A vision computer hangs inside a sealed plastic housing and makes 6 W. Design the part that carries it and gets that heat out into the still air under the outer cover. The computer may run no more than 30 K above that air.

Datum: centre of the housing's window, z = 0 at the top of four bosses on the housing. The window is 86 x 60 mm. The bosses stand at (±57, ±26) and take 4.2 mm screws from above. A foam gasket, 7 mm wide, runs round the window and needs a flat face at z = 0.

The computer, 82 x 56 mm and 90 g, comes up against z = 0 from below, on M3 screws at (±35, ±22). No water may follow those screws. The cover passes 25 mm above at its lowest. The air is damp. 30,000 a year.

Six watts into still air is a matter of area. A plate of 130 x 76 x 3.5 mm with ten fins, 16.5 mm high and 74 mm long, offers about 0.035 m². At 7 W/m²K that sheds 6 W at roughly 25 K, an estimate to be tested. Black paint helps it to radiate.

I die-cast it in A380: plate, fins and bosses come out in one shot, and the metal conducts well enough for the short way from computer to fin. The fins are 2.5 mm thick at the root, taper for release and stand 10 mm apart. Their tips end at 20 mm, at least 5 mm under the cover.

The underside is flat for both computer and gasket. The computer's four M3 holes are tapped 8 mm deep into bosses among the fins, and stay blind, so no screw opens a way for water. The four holes for the housing's screws lie outside the gasket.

The part in build123d (millimetres):

```python
"""Heat spreader, fins up. The brief's datum, the window's centre at the top of the bosses, lies here at (0, 134, 222)."""

import math
from itertools import pairwise
from build123d import *

DRAFT = math.tan(math.radians(1))
BIG_HOLE = 4.6
SIDES = (1, -1)
SPREADER_Y = 134
SPREADER = (130, 76)
SPREADER_Z = 222
SPREADER_T = 3.5
SPREADER_FINS, FIN_PITCH, FIN_TOP = 10, 10, 242
SPREADER_SCREWS, COMPUTER_SCREWS = ([(x, SPREADER_Y + s * y) for s in SIDES] for x, y in ((57, 26), (35, 22)))


def oblong(u0, u1, v0, v1, r=0):
    return [(u0, v0, r), (u1, v0, r), (u1, v1, r), (u0, v1, r)]


def pairs(places):
    return [(s * p[0], *p[1:]) for p in places for s in SIDES]


def border(points, inset=0, h=0):
    """The lines and arcs of an outline of (u, v, corner radius) at height h, moved inward by inset."""
    spots = [Vector(p[0], p[1], h) for p in points]
    inward = Vector(0, 0, math.copysign(1, sum(a.cross(b).Z for a, b in pairwise(spots + spots[:1]))))
    corners = []
    for k, spot in enumerate(spots):
        a, b = (spot - spots[k - 1]).normalized(), (spots[(k + 1) % len(spots)] - spot).normalized()
        spot += inward.cross(a + b) * (inset / (1 + a.dot(b)))
        r = points[k][2] if len(points[k]) > 2 else 0
        r = r and max(r - math.copysign(1, a.cross(b).dot(inward)) * inset, 0.3)
        reach = r * math.tan(math.radians(a.get_angle(b)) / 2)
        corners.append((spot - a * reach, a, spot + b * reach, r))
    edges = []
    for (start, way, end, r), (following, onward, *_) in pairwise(corners + corners[:1]):
        assert (following - end).dot(onward) > 0, f"no room for the radii near {end}"
        if r:
            edges.append(Edge.make_tangent_arc(start, way, end))
        edges.append(Edge.make_line(end, following))
    return edges


def outline(points, inset=0, h=0):
    return Face(Wire(border(points, inset, h)))


def stack(points, *levels, plane=Plane.XY):
    """A drafted or bevelled body: one outline at several levels (height, inset)."""
    rims = [border(points, inset, h) for h, inset in levels]
    faces = [Face(Wire(rims[0])), Face(Wire(rims[-1]))]
    for low, high in pairwise(rims):
        for a, b in zip(low, high):
            if a.geom_type == GeomType.LINE:
                faces.append(Face(Wire.make_polygon([a @ 0, a @ 1, b @ 1, b @ 0])))
            elif math.dist(tuple(a.arc_center)[:2], tuple(b.arc_center)[:2]) < 1e-6:
                up = (a @ 0 - a.arc_center).cross(a % 0)
                faces.append(Face.revolve(Edge.make_line(a @ 0, b @ 0), math.degrees(a.length / a.radius), Axis(a.arc_center, up)))
            else:
                faces.append(Face.make_surface_from_curves(a, b))
    return plane * Solid(Shell(faces))


def drafted(points, h0, h1, inset=0, plane=Plane.XY, draft=DRAFT):
    """The outline at h0, narrowing toward h1."""
    return stack(points, (h0, inset), (h1, inset + abs(h1 - h0) * draft), plane=plane)


def turned(profile, at=(0, 0), plane=Plane.XY):
    """A body of revolution from its half section (radius, height, corner radius)."""
    return plane * Pos(*at[:2]) * Solid.revolve(Plane.XZ * outline(profile), 360, Axis.Z)


def peg(d, h0, h1, at=(0, 0), plane=Plane.XY, draft=DRAFT):
    """A boss or a cored hole: d across at h0, narrowing toward h1; a negative draft widens it."""
    return turned([(0, h0), (d / 2, h0), (d / 2 - abs(h1 - h0) * draft, h1), (0, h1)], at, plane)


def about_spreader(size, r, more=0):
    x, y = size[0] / 2 + more, size[1] / 2 + more
    return oblong(-x, x, SPREADER_Y - y, SPREADER_Y + y, r)


SPREADER_TAP = 8


def spreader_blank():
    """The heat spreader as cast: 0.035 m2 of it shed the computer's 6 W at about 25 K."""
    top, half, cast = SPREADER_Z + SPREADER_T, SPREADER[1] / 2 - 1, 1.5 * DRAFT
    places = [(k - (SPREADER_FINS - 1) / 2) * FIN_PITCH for k in range(SPREADER_FINS)]
    with BuildPart() as spreader:
        add(drafted(about_spreader(SPREADER, 6), SPREADER_Z, top, draft=2 * DRAFT))
        add([drafted(oblong(x - 1.25, x + 1.25, SPREADER_Y - half, SPREADER_Y + half), top - 1, FIN_TOP, draft=cast) for x in places])
        add([peg(7.4, top - 1, SPREADER_Z + SPREADER_TAP + 5.5, at, draft=cast) for at in pairs(COMPUTER_SCREWS)])
        add([peg(BIG_HOLE, SPREADER_Z, top, at, draft=-3 * DRAFT) for at in pairs(SPREADER_SCREWS)], mode=Mode.SUBTRACT)
    return spreader.part


z = SPREADER_Z + SPREADER_TAP
with BuildPart() as spreader:
    add(spreader_blank())
    add([turned([(0, SPREADER_Z), (1.5, SPREADER_Z), (1.5, z), (1.25, z), (1.25, z + 2), (0, z + 2.75)], at) for at in pairs(COMPUTER_SCREWS)], mode=Mode.SUBTRACT)

result = spreader.part
```
